A bar swings across the front of a tracked robot and shares load between its two tracks. Design its middle piece.

- Datum: the swing axis, which runs fore and aft; x runs sideways.
- Pivot: a 27.8 mm boss, welded in at the centre. The bar hangs between cheeks 40 mm apart.
- Ends: two solid bars, 20 mm thick and 40 high, their long edges chamfered 3 mm, slide out sideways with the track width, 100 mm either way from a middle setting. There their inner ends lie at x = ±135.
- Locks, M10, each in a nut welded outside on this piece: one from the front at x = ±250, into hollows in the bars; a second from the front to clamp; one from above at ±385, in a 210 mm notch that ends the travel.
- Load: 1 kN up or down at each bar's outer end, as far out as x = ±776.
- Room: fixed stops 33 mm above the axis at ±87; crops below.
- Rain and mud. 100 a year.

The piece must be a beam and a guide for two sliding bars at once, so a rectangular tube suits it. I choose S355, 50 high, 30 wide, 4 mm wall. Inside it measures 42 × 22 mm, which leaves the bars 2 mm each way for coating and dirt; the bolts from the front take up the fore-and-aft part. Outside it leaves 8 mm under the fixed stops for its swing.

Bending is worst at the centre: 1,000 × 0.776 = 776 N m. There the 28 mm boss hole cuts both tall walls. About 5,500 mm³ remains, which gives 140 MPa.

The tube is sawn to 910 mm. With the bars fully out, 220 mm of each is still inside. Fully in, they stop 21 mm short of the boss. The second clamping bolt is at x = ±415, 40 mm from the mouth, to grip the bar near its load. The bolt holes pass one wall only, so the front bolts press each bar against the rear wall.

CAD program (build123d, mm):

```python
"""Balance tube."""

from build123d import *

FOOT = (Align.CENTER, Align.CENTER, Align.MIN)
CLEAR = {3: 3.4, 4: 4.5, 5: 5.5, 6: 6.6, 8: 9, 10: 11, 12: 13, 16: 17}
EDGE_BREAK = 0.3  # on the cut edges of plates and tubes that are too large to tumble
BAR = (30, 50, 4, 8)
BAR_X = 455
BAR_PINCH_XS = (250, 415)
BAR_STOP_X = 385
BOSS_HOLE = 28


def tube_section(w, h, wall, r):
    with BuildSketch() as sketch:
        RectangleRounded(w, h, r)
        RectangleRounded(w - 2 * wall, h - 2 * wall, r - wall, mode=Mode.SUBTRACT)
    return sketch.sketch


def tube_edges(tube, axis):
    """Both sawn ends of a box section along that axis, inside and out, and the mouths of the holes in its walls."""
    ends = [tube.faces().sort_by(axis)[k] for k in (0, -1)]
    outside = [tube.faces().sort_by(way)[k] for way in (Axis.X, Axis.Y, Axis.Z) for k in (0, -1)]
    return [edge for face in ends for edge in face.outer_wire().edges()] + [edge for face in outside for wire in face.inner_wires() for edge in wire.edges()]


with BuildPart() as tube:
    extrude(Plane.YZ * tube_section(*BAR), BAR_X, both=True)
    Cylinder(BOSS_HOLE / 2, BAR[0], rotation=(90, 0, 0), mode=Mode.SUBTRACT)
    with BuildSketch(Plane.XZ):
        with Locations(*[(s * x, 0) for s in (1, -1) for x in BAR_PINCH_XS]):
            Circle(CLEAR[10] / 2)
    extrude(amount=BAR[0], mode=Mode.SUBTRACT)
    with GridLocations(2 * BAR_STOP_X, 0, 2, 1):
        Cylinder(CLEAR[10] / 2, BAR[1], align=FOOT, mode=Mode.SUBTRACT)
    chamfer(tube_edges(tube, Axis.X), EDGE_BREAK)

result = tube.part
```
